Datum: barrel centreline, carriage middle, mounting face; (across, along) in mm.
- Carries 38 kg on a barrel; takes 343 N at end stops at ±28.5 across, height 33.5.
- Platform: M5 at (±20.5, ±38). Side bracket: M5, left, height 32.5.
- Barrel roof: height 29.5 to ±9.5, falling to 24 at ±28.
- Drive: wings to (±26, ±26), top 33.4, notched 6 × 16 mid-side; M4 threads at (±22, ±20), for low-head screws (DIN 6912, head 2.8 high). Key 20 × 16, top 38, free sideways.
- Dust band, 12.8 wide, rises to 38 at the middle and lies flat beyond ±48.
- Slide pads 17.5 × 20 × 2.2, with shims to 0.6, on the slopes at (±19.2, ±38.5).
- Band guides 18 × 9, top 33, at ±43.5 along.
- Wipers at ±51.5: 60 wide to height 29, 40 wide to 32.5.
- Highest point 40.5; 2,000 a year.

One constant section with a roof-shaped underside suits an extrusion. I saw it to 110 mm, mill the pockets from below, and hard anodise it. It keeps 0.8 mm over the barrel, so only the pads and wipers touch.

The band's way reaches 38.5 mm and leaves 2 mm of metal under the 40.5 mm top, or 1.4 mm where two shallow flutes in the top cross the key's pocket. Pad pockets are cut square to the slopes, 2.5 mm deep from the roof line, for a pad and a 0.3 mm shim.

The M4 screws pass through 4.8 mm holes, and the key's pocket has 0.5 mm of room on each side, so the table settles on the roof before it is tightened. Along the stroke the key has only 0.15 mm. Counterbores 3.1 mm deep leave 4 mm under the screw heads.

A boss left standing in the wing pocket gives the side thread its depth. The wiper grooves step down to 29 mm at their outer ends, which takes them under the holes for the stop buttons.

CAD program (FreeCAD, mm):

```python
"""Table."""

from math import atan2, degrees, radians, tan

import FreeCAD as App
import Part
from FreeCAD import Vector

drill_point = 140
lead_in = 0.3
edge_r = 0.5
ridge_x, ridge_z = 9.5, 29.5
shoulder_x, shoulder_z = 28, 24
roof_angle = degrees(atan2(ridge_z - shoulder_z, shoulder_x - ridge_x))
yoke_len = 52
wing_x = 26
wing_z = 33.4
coupler_w = 20
coupler_len = 16
coupler_r = 1.6
table_w, table_len, table_z, table_gap, table_corner = 69, 110, 40.5, 0.8, 1
table_flutes, flute_depth = (6.5, 14.5), 0.6
work_x, work_y, work_thread, work_drill = 20.5, 38, 8, 10  # four M5 for the workpiece
table_screw_x, table_screw_y, table_cbore_d = 22, 20, 8.5
table_cbore = 3.1
table_hole_d = 4.8  # the table centres itself on the roof before its screws are tightened
bracket_z, bracket_d, bracket_depth, bracket_thread = 32.5, 10, 2, 10  # M5 for a floating bracket
bracket_boss_w, bracket_boss_len = 10, 6  # left standing in the wings' pocket, round that thread
stop_x, stop_z = 28.5, 33.5
button_h = 2
button_proud = 0.5
button_seat_d = 8
button_shank_d, button_shank = 4, 5
pocket_r, pocket_play = 3.1, 0.5
band_way_w, band_way_len, band_way_z = 13.6, 84, 38.5
bearing_x, bearing_y, bearing_w, bearing_len, bearing_t = 19.2, 38.5, 17.5, 20, 2.2  # on the slopes of the roof
shim_t = 0.3  # chosen from 0.1 to 0.6, in steps of 0.05, to set the table's height over the roof; a thicker one takes up wear
guide_y, guide_w, guide_len, guide_z = 43.5, 18, 9, 33
scraper_y = 51.5
scraper_t = 3
scraper_steps = [(40, 32.5), (60, 29)]  # width and top of its back, which passes under the buttons
DOWN = Vector(0, 0, -1)
RIGHT = Vector(1, 0, 0)


def both_sides(half):
    """A symmetric outline from its right half, listed from the bottom up."""
    return [*half, *((-x, z) for x, z in reversed(half))]


def roof(x):
    """Height of the barrel's top at x."""
    return min(ridge_z, max(shoulder_z, ridge_z - (abs(x) - ridge_x) * tan(radians(roof_angle))))


def centred_box(w, length, h):
    """A box standing on the origin."""
    return Part.makeBox(w, length, h, Vector(-w / 2, -length / 2, 0))


def upright_edges(box, h):
    """The vertical edges of a box of height h that stands on z = 0."""
    return [e for e in box.Edges if abs(e.CenterOfMass.z - h / 2) < 0.01]


def rounded_box(w, length, h, r):
    """A box standing on the origin, with its vertical edges rounded."""
    box = centred_box(w, length, h)
    return box.makeFillet(r, upright_edges(box, h))


def slot(centres, d, h):
    """A slot along x standing on the origin, from the distance between the centres of its ends."""
    x, r = centres / 2, d / 2
    outline = [
        Part.LineSegment(Vector(-x, -r, 0), Vector(x, -r, 0)),
        Part.Arc(Vector(x, -r, 0), Vector(x + r, 0, 0), Vector(x, r, 0)),
        Part.LineSegment(Vector(x, r, 0), Vector(-x, r, 0)),
        Part.Arc(Vector(-x, r, 0), Vector(-x - r, 0, 0), Vector(-x, -r, 0)),
    ]
    return Part.Face(Part.Wire([g.toShape() for g in outline])).extrude(Vector(0, 0, h))


def hole(part, at, along, d, depth, point=False, lead=0):
    """Cuts a hole in the part, with a drill's point and a lead-in chamfer if asked."""
    part = part.cut(Part.makeCylinder(d / 2, depth, at, along))
    if lead:
        part = part.cut(Part.makeCone(d / 2 + lead, d / 2, lead, at, along))
    if point:
        part = part.cut(Part.makeCone(d / 2, 0, d / 2 / tan(radians(drill_point / 2)), at + along * depth, along))
    return part


def flutes(part, span, top):
    """Cuts two shallow flutes into the top of the part."""
    for x in (span[0], -span[1]):
        part = part.cut(Part.makeBox(span[1] - span[0], table_len, 2 * flute_depth, Vector(x, -table_len / 2, top - flute_depth)))
    return part


def coupler_seat(h, margin=0):
    """The key's pocket: close along the stroke, with room sideways for the table to centre itself on the roof."""
    return rounded_box(coupler_w + 1 + 2 * margin, coupler_len + 0.15 + 2 * margin, h, coupler_r + margin)


table_outline = both_sides([(ridge_x, ridge_z + table_gap), (shoulder_x, shoulder_z + table_gap), (table_w / 2, shoulder_z + table_gap), (table_w / 2, table_z)])
wing_pocket_w, wing_pocket_len = 2 * (wing_x + pocket_play), yoke_len + 2 * pocket_play
bearing_places = [
    App.Placement(Vector(0, 0, 0), App.Rotation(Vector(0, 0, 1), turn))
    * App.Placement(Vector(bearing_x, end * bearing_y, roof(bearing_x)), App.Rotation(Vector(0, 1, 0), roof_angle))
    for turn in (0, 180)
    for end in (-1, 1)
]

points = [Vector(x, -table_len / 2, z) for x, z in table_outline]
table = Part.Face(Part.makePolygon(points + points[:1])).extrude(Vector(0, table_len, 0))
long_edges = [e for e in table.Edges if abs(abs(e.CenterOfMass.x) - table_w / 2) < 0.01 and abs(e.CenterOfMass.y) < 0.01]
table = table.makeFillet(edge_r, long_edges)
end_edges = [e for e in table.Edges if abs(abs(e.CenterOfMass.y) - table_len / 2) < 0.01]
table = table.makeChamfer(lead_in, end_edges)
table = flutes(table, table_flutes, table_z)
blank = centred_box(table_w, table_len, table_z)
table = table.common(blank.makeChamfer(table_corner, upright_edges(blank, table_z)))

# Pockets underneath: the yoke's wings, band, coupler, band guides, scrapers, bearing strips
wing_pocket = centred_box(wing_pocket_w, wing_pocket_len, wing_z)
boss = centred_box(2 * bracket_boss_len, bracket_boss_w, wing_z)
wing_pocket = wing_pocket.cut(boss.translated(Vector(-wing_pocket_w / 2, 0, 0)))
boss_edges = [
    e for e in wing_pocket.Edges
    if abs(e.CenterOfMass.x + wing_pocket_w / 2) < 0.01 and abs(abs(e.CenterOfMass.y) - bracket_boss_w / 2) < 0.01
]
wing_pocket = wing_pocket.makeFillet(pocket_r, boss_edges)
for end in (-1, 1):
    relief = slot(wing_pocket_w, 2 * pocket_r, wing_z)
    wing_pocket = wing_pocket.fuse(relief.translated(Vector(0, end * (wing_pocket_len / 2 - pocket_r), 0)))
table = table.cut(wing_pocket.removeSplitter())

table = table.cut(rounded_box(band_way_w, band_way_len, band_way_z, pocket_r))
table = table.cut(coupler_seat(band_way_z))
seat_lead = coupler_seat(wing_z + lead_in, lead_in)
top_edges = [e for e in seat_lead.Edges if abs(e.CenterOfMass.z - wing_z - lead_in) < 0.01]
table = table.cut(seat_lead.makeChamfer(lead_in, top_edges))

for end in (-1, 1):
    table = table.cut(rounded_box(guide_w, guide_len, guide_z, pocket_r).translated(Vector(0, end * guide_y, 0)))
    for width, z in scraper_steps:
        table = table.cut(slot(width - scraper_t, scraper_t, z).translated(Vector(0, end * scraper_y, 0)))
for place in bearing_places:
    table = table.cut(rounded_box(bearing_w, bearing_len, bearing_t + shim_t, pocket_r).transformed(place.toMatrix()))
table = table.removeSplitter()

for s in (-1, 1):
    for end in (-1, 1):
        at = Vector(s * work_x, end * work_y, table_z)
        table = hole(table, at, DOWN, 4.2, work_drill, point=True)
        table = hole(table, at, DOWN, 5, work_thread, lead=0.1)
        at = Vector(s * table_screw_x, end * table_screw_y, table_z)
        table = hole(table, at, DOWN, table_hole_d, table_z - wing_z)
        table = hole(table, at, DOWN, table_cbore_d, table_cbore)
        at = Vector(s * stop_x, end * table_len / 2, stop_z)
        table = hole(table, at, Vector(0, -end, 0), button_seat_d, button_h - button_proud)
        table = hole(table, at, Vector(0, -end, 0), button_shank_d, button_h + button_shank + 1, point=True)
at = Vector(-table_w / 2, 0, bracket_z)
table = hole(table, at, RIGHT, bracket_d, bracket_depth)
table = hole(table, at, RIGHT, 4.2, bracket_thread + 2, point=True)
table = hole(table, at, RIGHT, 5, bracket_thread)

result = table.removeSplitter()
Part.show(result)
```
